This floor closes an outdoor telecom cabinet to IP55 against the damp, open plinth below, 500 a year; it fills a frame 817 mm wide and 1117 mm deep, measured back from the door sill, and rests on 40 mm wide bearers centred at 20, 490 and 960 mm, with joists between them along the middle. Five ribs cross it from side rail to side rail, centred from 143.5 mm at a pitch of 191 mm, and carry a 250 kg battery, taken as 3 kN; a door stay's 40 mm square bracket stands over the front bearer, 284 mm left of the middle, and is pulled sideways with 2.8 kN at 44 mm height in a gust. Two M50 cable glands, with round shoulders of 60 mm, pass through at 1048.5 mm, 297 mm either side of the middle.

Sealing is this sheet's main task, because the ribs take the battery's weight to the side rails and the joists. Between rib and joist the sheet is only squeezed, not bent, so 1.5 mm galvanised steel is enough.

It is laser cut and stays flat. At 815 × 1115 mm it ends 1 mm short of the frame at each edge, so its edges can be welded and sealed against the rails without upstands. At the frame's full 817 × 1117 mm it would have no play at all, and a welded frame can easily come out 1 mm narrow; the sheet then wouldn't drop in. In a frame 1 mm narrow the smaller sheet still has 0.5 mm at each side; weld and sealant close the gap.

The gland holes are 50.3 mm. That lets the M50 thread through with 0.3 mm of play and leaves the gland's shoulder a seat 4.8 mm wide all round. They lie midway between the last bearer and the rear rail, which leaves about 34 mm beside the corners of a 60 mm nut for fingers or a spanner.

The stay also lifts its foot's edge with 2.8 × 44 / 40 = 3.1 kN. Whether the sheet holds there is still to be load-tested. The floor is coated after welding.

CAD program (OpenSCAD, mm):

```openscad
// Floor.

$fn = 96;

T = 1.5;
WIDTH = 900;
DEPTH = 1200;
TUBE = 40;
GUTTER = 40;
WALL_X = WIDTH / 2 - T;  // inner face of the side walls
CLEAR_W = 2 * (WALL_X - TUBE);
FRAME_Y0 = GUTTER + T;
FRAME_Y1 = DEPTH - T;
FRAME_D = FRAME_Y1 - FRAME_Y0;
GLAND_X = 297;
GLAND_Y = 1090;
GLAND_HOLE = 50.3;  // gland hole M50
EDGE_PLAY = 1;  // at each edge: a welded frame can come out 1 narrow
SIDES = [-1, 1];

// A rectangle by its edges.
module span(u0, u1, v0, v1) {
    translate([min(u0, u1), min(v0, v1)])
        square([abs(u1 - u0), abs(v1 - v0)]);
}

module circles(places, d) {
    for (p = places)
        translate(p)
            circle(d = d);
}

module floor_plate() {
    linear_extrude(height = T)
        difference() {
            span(EDGE_PLAY - CLEAR_W / 2, CLEAR_W / 2 - EDGE_PLAY, EDGE_PLAY, FRAME_D - TUBE - EDGE_PLAY);
            circles([for (s = SIDES) [s * GLAND_X, GLAND_Y - FRAME_Y0]], GLAND_HOLE);
        }
}

floor_plate();
```
